A high-speed motor's rotor carries two ring magnets, 30.1 mm across, on a 25.00 mm shaft of hardened stainless steel. At one end they rest against a collar on the shaft. The other end is open, and your part closes it.

A titanium sleeve with a 30.00 mm bore is shrunk over collar, magnets and your part, and it runs 8 mm past the magnets. It needs a firm seat there, as the magnets would crack if its end pressed on their edge. The rotor turns at 100,000 rpm and is tested at 110,000. Your part must stay tight on the shaft even then, or the balance is lost. It goes on before the sleeve does. 300 a year.

Speed decides the fit on the shaft. At 110,000 rpm a steel ring of this size carries about 7,800 × 11,520² × 0.0138² = 197 MPa from its own mass. Its bore then opens by roughly 0.025 mm. I make the bore 24.96 mm, 0.04 mm tight on the shaft, so it still grips without help from the sleeve.

The outside is 30.1 mm, the same as the magnets. The tight fit on the shaft swells it by about 0.03 mm, so a ring ground to 30.1 mm beforehand would stand proud of them, and the sleeve would be 0.13 mm tight on it. It must therefore be finish-ground to 30.10 mm on the shaft, before the sleeve goes on. The sleeve is then 0.1 mm tight on both and crosses the joint without a step. The ring is 8 mm long and ends flush with the sleeve.

17-4PH stainless has strength to spare at that stress and expands much like the shaft. The ring is turned from bar and ground inside, then ground outside once it sits on the shaft, because both fits depend on hundredths. It is a plain ring without holes or slots, which would raise the stress and upset the balance.

The part in OpenSCAD (millimetres):

```openscad
// Rotor end ring.

$fn = 192;

JOURNAL_D = 25;
MAGNET_D = 30.1;
ROTOR_COLLAR = 8;
END_RING_BORE = JOURNAL_D - 0.04;
inside = END_RING_BORE;
outside = MAGNET_D;
length = ROTOR_COLLAR;

eps = 0.01;

difference() {
    cylinder(d = outside, h = length);
    translate([0, 0, -eps])
        cylinder(d = inside, h = length + 2 * eps);
}
```
